For cleaning, the rear wall of a granulator's feed hopper needs a large hatch, closed by a door that covers -390 to 393 mm across and 397 to 1,143 mm up, measured from the hopper's middle and the chamber's top. The wall stands between 6 mm side walls at ±403 mm, which have slots for 132 mm tabs at heights 368 and 1,394, and under a 6 mm roof at 1,588 mm with such slots at ±207 mm. A panel 631 mm wide, whose face lies up to 54 mm inside the wall, swings out with the door about an axis 406 mm across and 18 mm outside the wall, past a seal frame that covers the hatch's edge by 18 mm; M10 weld nuts with 12.2 mm pilots hold the door's knobs at -365 mm, heights 567 and 973, and the wall also carries a door lock on M5 screws at (-318, 350) and (-250, 374), an emergency stop on M4 screws at (263, 227) and (317, 267), and five cable clips on M5 screws; 40 a year.

This wall is mostly a frame round a hatch. It is laser-cut from one 6 mm sheet of S235, so the opening, tabs and holes agree without a fixture, and it weighs about 40 kg.

The hatch is 683 x 646 mm with 50 mm corners. The door laps it by 50 mm on every side, which gives the knobs their place beside the opening. Inside the seal frame 683 - 36 = 647 mm stays free, so the shut panel has 8 mm on each side. Its free edge lies 720 mm across and 18 + 6 + 54 = 78 mm deep from the hinge's axis, and so swings out on a radius of √(720² + 78²) = 724 mm. The frame's edge is 406 + 322 = 728 mm away, so the panel passes it with only 4 mm. Beside the hatch at least 60 mm of wall remains.

Two tabs on each side and two on top go through the neighbouring walls and stand 8 mm proud for welding.

The knobs' holes are 12.5 mm, to centre the weld nuts. The lock, the stop and the clips are screwed straight into the wall: 6 mm gives an M5 thread 7.5 turns, so they need no nuts inside.

CAD program (OpenSCAD, mm):

```openscad
// Hopper back.

$fn = 96;

WELD_NUT_HOLE = 12.5;
TOP_Z = 1183;
WALL = 6;
HOPPER_IN = 403;
ROOF_Z = 2771;
TAB_L = 132;
TAB_PROUD = 8;
BACK_TABS_X = [-207, 207];
BACK_TABS_Z = [1551, 2577];
DOOR_X = [-390, 393];
DOOR_Z = [1580, 2326];
DOOR_LAP = 50;
HATCH_CORNER = 50;
DOOR_KNOBS = [[-365, 1750], [-365, 2156]];
INTERLOCK = [40, 140, 60];
INTERLOCK_HOLES = [[-12, -58], [12, 10]];  // up, across
DOOR_LOCK_AT = [-260, 1545];
REAR_STOP = [290, 1430];
STOP_HOLES = [[-20, -27], [20, 27]];  // up, across
INTERLOCK_GLAND = [-INTERLOCK[0] / 2, -38, 15];
CLIPS = [  // the cable's place, the way to the clip's screw, and its size
    [DOOR_LOCK_AT[0] + INTERLOCK_GLAND[1], 1420, 0, 7],
    [-365, 1405, 35, 9],
    for (x = [-150, 10, 170]) [x, REAR_STOP[1], -90, 5]
];

function clip_reach(size) = size / 2 + 8.5;

module pierce(points, diameter) {
    for (p = points)
        translate(p) circle(d = diameter);
}

module fixing_holes(at, holes, diameter) {
    pierce([for (h = holes) [at[0] + h[1], at[1] + h[0]]], diameter);
}

module clip_screws() {
    for (c = CLIPS)
        translate([c[0], c[1]])
            rotate(c[2])
                translate([clip_reach(c[3]), 0])
                    circle(d = 5);
}

// The cleaning hatch's opening.
module hatch() {
    inset = DOOR_LAP + HATCH_CORNER;
    offset(r = HATCH_CORNER)
        translate([DOOR_X[0] + inset, DOOR_Z[0] + inset])
            square([DOOR_X[1] - DOOR_X[0] - 2 * inset, DOOR_Z[1] - DOOR_Z[0] - 2 * inset]);
}

module outline() {
    reach = WALL + TAB_PROUD;
    translate([-HOPPER_IN, TOP_Z])
        square([2 * HOPPER_IN, ROOF_Z - TOP_Z]);
    for (z = BACK_TABS_Z)
        translate([0, z])
            square([2 * (HOPPER_IN + reach), TAB_L], center = true);
    for (x = BACK_TABS_X)
        translate([x - TAB_L / 2, TOP_Z])
            square([TAB_L, ROOF_Z - TOP_Z + reach]);
}

module wall() {
    linear_extrude(WALL)
        translate([0, -TOP_Z])
            difference() {
                outline();
                hatch();
                pierce(DOOR_KNOBS, WELD_NUT_HOLE);
                fixing_holes(DOOR_LOCK_AT, INTERLOCK_HOLES, 5);
                fixing_holes(REAR_STOP, STOP_HOLES, 4);
                clip_screws();
            }
}

wall();
```
